This part is the backbone of a 34 N bench pump: it joins motor, pump head, case and feet. Datum: the plane where the head bracket's legs end, this part's underside, centreline.

- Motor behind: axis 54 mm up, pilot 38.1 mm, four M4 screws on a 47.14 mm square.
- Head bracket in front: centred by fingers in the same pilot hole; four 2.9 mm screws from behind, at x ±31.75, 12.7 below and 28.3 above the axis.
- Feet, M3 from below: x ±58 at 15 mm back, ±71 at 201.
- Case, M3 from below: ±58 at 60.
- Two upright plates on M4 studs: ±52 at 90 and 193.
- Air passes up through 15 case slots, 44 x 2 mm at 6 mm pitch, centred 55 back.
- The case leaves 154 mm of width and 213 mm of depth.
- Loads: 0.6 N m motor stall; 51 N down on the head when its tube squeeze is set, 44 mm ahead.
- It must carry earth. 3,000 a year.

Motor and head need one stiff upright plane, while everything else stands on a floor. One L-shaped sheet gives both with a single bend and no welding. I choose 3 mm galvanised steel, laser cut and bent at a 3 mm inside radius; it conducts, so it can be earthed.

The wall is 152 mm wide and 92 mm high, the floor 211.5 mm long. A 38.25 mm hole centres motor and bracket together, so the four 3.6 mm bracket holes can be loose on their 2.9 mm screws.

About the front feet, the head push makes 51 x 59 = 3,010 N mm. Across the air slots and case-screw holes about 99 mm of steel remains, with a section modulus of 148 mm³, so this push adds at most 20 MPa. Stiffness sets the thickness: 1.5 mm would bend eight times as far.

Clinch nuts and studs go into plain round holes, so every screw is driven from one side. The air slots are 3 mm wide over the case's 2 mm ones, so small misplacement does not close them.

The part in build123d (millimetres):

```python
"""Chassis. The solid's origin is the brief's datum, with Y up and Z to the back.

The _Y and _Z constants, feet, vents and floor screws count from 30 ahead of that datum and 13 below it.
"""

from build123d import *

CUT = Mode.SUBTRACT


def pair(x, *rest):
    return [(-x, *rest), (x, *rest)]


def square(pitch):
    return pair(pitch / 2, -pitch / 2) + pair(pitch / 2, pitch / 2)


AXIS_Z = 67
WALL = 3
BELLY = 10
FEET = pair(58, 45) + pair(71, 231)
VENTS, VENT_L, VENT_W = [(x, 85) for x in range(-42, 43, 6)], 44, 2  # air inlet under the motor
SHEET, CHASSIS_T = 1.5, 3  # each is bent at a radius of its thickness
FLOOR_Z = BELLY + WALL
MOTOR_Y, PARTITION_Y, REAR_Y = 33, 140, 243
FLOOR_SCREWS = pair(58, 90)
CHASSIS_W, CHASSIS_H = 152, 92
PLATE_STUDS = pair(52, 20)
FLOOR_STUDS = [(x, y - v) for y in (PARTITION_Y, REAR_Y) for x, v in PLATE_STUDS]
MOTOR_HOLES = square(47.14)
MOTOR_PILOT = 38.1
NUT_SHANK = {3: 4.2, 4: 5.4}
MOUNTS = pair(31.75, -12.7)
BRACKET_LEGS = MOUNTS + [(x, 28.3) for x, v in MOUNTS]


def outline(corners):
    """A face from corners (x, y) or (x, y, radius)."""
    face = Face(Wire.make_polygon([c[:2] for c in corners]))
    for x, y, r in (c for c in corners if len(c) > 2):
        face = face.fillet_2d(r, [face.vertices().sort_by_distance((x, y))[0]])
    return face if face.normal_at().Z > 0 else -face


def circles(places, d):
    return [Face(Wire.make_circle(d / 2)).moved(Location(place)) for place in places]


def angle_plate(width, height, foot, wall_holes, foot_holes, t=SHEET):
    """A sheet that stands in XY on a foot along z. The foot's holes are sketched as x and z."""
    with BuildPart() as plate:
        with BuildSketch(Plane.YZ):
            add(outline([(0, 0, 2 * t), (height, 0), (height, t), (t, t, t), (t, foot), (0, foot)]))
        extrude(amount=width / 2, both=True)
        fillet([e for e in plate.edges() if abs(e.length - t) < 1e-6], 4)
        extrude(wall_holes, t, (0, 0, 1), mode=CUT)
        extrude(Plane.XZ * foot_holes, t, (0, 1, 0), mode=CUT)
    return plate.part


with BuildSketch() as wall:
    with Locations((0, AXIS_Z - FLOOR_Z)):
        Circle((MOTOR_PILOT + 0.15) / 2)  # centres the motor from behind and the head bracket from the front
        add(circles(MOTOR_HOLES, NUT_SHANK[4]) + circles(BRACKET_LEGS, 3.6))
with BuildSketch() as floor:
    with Locations((0, CHASSIS_T - MOTOR_Y)):
        add(circles(FEET + FLOOR_SCREWS, NUT_SHANK[3]) + circles(FLOOR_STUDS, 4))
        with Locations(*VENTS):
            SlotOverall(VENT_L, VENT_W + 1, rotation=90)

result = angle_plate(CHASSIS_W, CHASSIS_H, REAR_Y - SHEET - MOTOR_Y + CHASSIS_T, wall.sketch, floor.sketch, CHASSIS_T)
```
